Rain, mud and wash-down must stay out of an actuator's screw (IP67), and its travelling nut, 30.8 mm across and keyed to suit, must not turn under 2.3 N m, or 5.7 N m in a jam; this part does both; 20,000 are needed yearly. Measured forward from the floor of a 34.6 mm socket, 27.3 mm deep, two opposed M3 screws hold it at 13.3 mm, an O-ring 34 × 3 in a 39.2 mm groove seals it at 107.3 to 111.3 mm inside a 35.4 mm bore, the nut's guide runs from 0.3 to 264.3 mm, and a cap with a 10 mm M32x1 spigot and a 1.5 mm O-ring on a 30 mm neck seats at 289.3 mm. A sensor strip, 270 × 7 × 1 mm, slides in from the rear, 12.5 mm from the axis and square to the screws; its connector points outward at 40 mm and needs 6 mm of width.

Guiding the nut over its whole travel takes a constant section, so the part is extruded in 6063, with two splines and the strip's channel formed by the die. It is 35 mm outside and 31 mm inside. Each spline is 6 mm wide and carries about 2.3 N m / 2 / 14 mm = 82 N. Anodising protects them from the sliding nut.

The M3 screws go through the splines, which give them 5 mm of thread where the bare wall has 1.8 mm.

The first 111.3 mm are turned to 34.55 mm in one pass. This fits the socket with 0.05 mm of play and gives the O-ring a true surface, squeezing it from 3 to 2.33 mm, or 22%.

A slot, 6 mm wide and 47 mm long, is open at the rear so that the strip slides in with its connector. It ends well behind the O-ring, so it lets no water in. At the front the splines are cut away over 14 mm for the cap's thread, and a 32.4 mm mouth squeezes the cap's ring by 20%.

The part in OpenSCAD (millimetres):

```openscad
// Cover tube. Its Z runs forward from the socket's floor; sizes that end in _Z
// are stations from the actuator housing's rear face, 41.7 mm behind that floor.

$fn = 96;

M3_TAP = 8.5;
GLAND_W = 4;
GLAND_Z = 149;
TUBE_SCREW_Z = 55;
BEARING_Z = 22.5;
BEARING_W = 8;
CLIP_Z = BEARING_Z + 2 * BEARING_W;
STOP_Z = CLIP_Z + 3.5;
TUBE_D = 35;
TUBE_END_Z = 331;
TUBE_Z = STOP_Z - 0.3;
TUBE_BORE = 31;  // extruded and drawn to size
SOCKET_D = 34.6;
SOCKET_PLAY = 0.05;
TURNED_L = GLAND_Z + GLAND_W - TUBE_Z;  // one turned face for the plate's socket and the O-ring
SPLINES = [0, 180];
SPLINE_W = 6;
SPLINE_R = 12.2;
SPLINE_EDGE = 1.8;
STRIP_W = 7;
STRIP_T = 1;
STRIP_Y = 12.5;
LEAD_SLOT_W = 6;
LEAD_SLOT_L = 47;
CAP_THREAD = 32;
CAP_NECK_W = 2.2;
MOUTH_D = 32.4;
MOUTH_L = 14;
TUBE_L = TUBE_END_Z - TUBE_Z;
eps = 0.01;

// Round hole, d across at z0, that narrows down to z1 by its draft.
module pegs(d, z0, z1, draft = 0) {
    translate([0, 0, z1])
        cylinder(h = z0 - z1 + eps,
                 r1 = d / 2 - (z0 - z1) * tan(draft),
                 r2 = d / 2 + eps * tan(draft));
}

// A closed profile of [diameter, z], revolved about Z.
module turned(profile) {
    rotate_extrude()
        polygon([for (p = profile) [p[0] / 2, p[1]]]);
}

// A rectangle with its low corner at the origin and round corners.
module rounded_rectangle(w, h, r) {
    translate([r, r])
        offset(r = r)
            square([w - 2 * r, h - 2 * r]);
}

// The tube's splines.
module splines() {
    for (a = SPLINES)
        rotate(a)
            translate([SPLINE_R, -SPLINE_W / 2])
                rounded_rectangle(SPLINE_W + 2, SPLINE_W, SPLINE_EDGE);
}

RELIEF_W = 2;

// The extruded bore: two splines for the nut and a channel for the sensor strip.
module tube_bore() {
    difference() {
        circle(d = TUBE_BORE);
        splines();
        for (side = [-1, 1])
            translate([side * (STRIP_W / 2 + 0.4) - 1.2, STRIP_Y - 1.1])
                rounded_rectangle(2.4, 6, 0.4);
    }
    translate([-(STRIP_W + 0.5) / 2, STRIP_Y])
        square([STRIP_W + 0.5, STRIP_T + 0.4]);
}

SPIGOT_PROFILE = [
    [SOCKET_D - 1, 0],
    [SOCKET_D - SOCKET_PLAY, 1],
    [SOCKET_D - SOCKET_PLAY, TURNED_L],
    [TUBE_D, TURNED_L + 1]
];

module tube() {
    difference() {
        turned(concat([[0, 0]], SPIGOT_PROFILE,
                      [[TUBE_D, TUBE_L - 0.3], [TUBE_D - 0.6, TUBE_L], [0, TUBE_L]]));
        translate([0, 0, -eps])
            linear_extrude(TUBE_L + 2 * eps)
                tube_bore();
        // M3 through the splines
        for (a = SPLINES)
            rotate(a)
                translate([TUBE_D / 2 - M3_TAP, 0, TUBE_SCREW_Z - TUBE_Z])
                    rotate([0, 90, 0])
                        cylinder(h = M3_TAP + eps, d = 3);
        pegs(CAP_THREAD - 0.9, TUBE_L, TUBE_L - MOUTH_L);
        pegs(CAP_THREAD, TUBE_L, TUBE_L - MOUTH_L + RELIEF_W);
        pegs(MOUTH_D, TUBE_L, TUBE_L - CAP_NECK_W);
        pegs(MOUTH_D + 0.6, TUBE_L, TUBE_L - 1, draft = 30);  // lead-in for the O-ring
        // the sensor plug stands in this slot
        translate([0, STRIP_Y + STRIP_T, 0])
            rotate([-90, 0, 0])
                linear_extrude(TUBE_D)
                    hull()
                        for (side = [-1, 1])
                            translate([0, side * (LEAD_SLOT_L - LEAD_SLOT_W / 2)])
                                circle(d = LEAD_SLOT_W);
    }
}

tube();
```
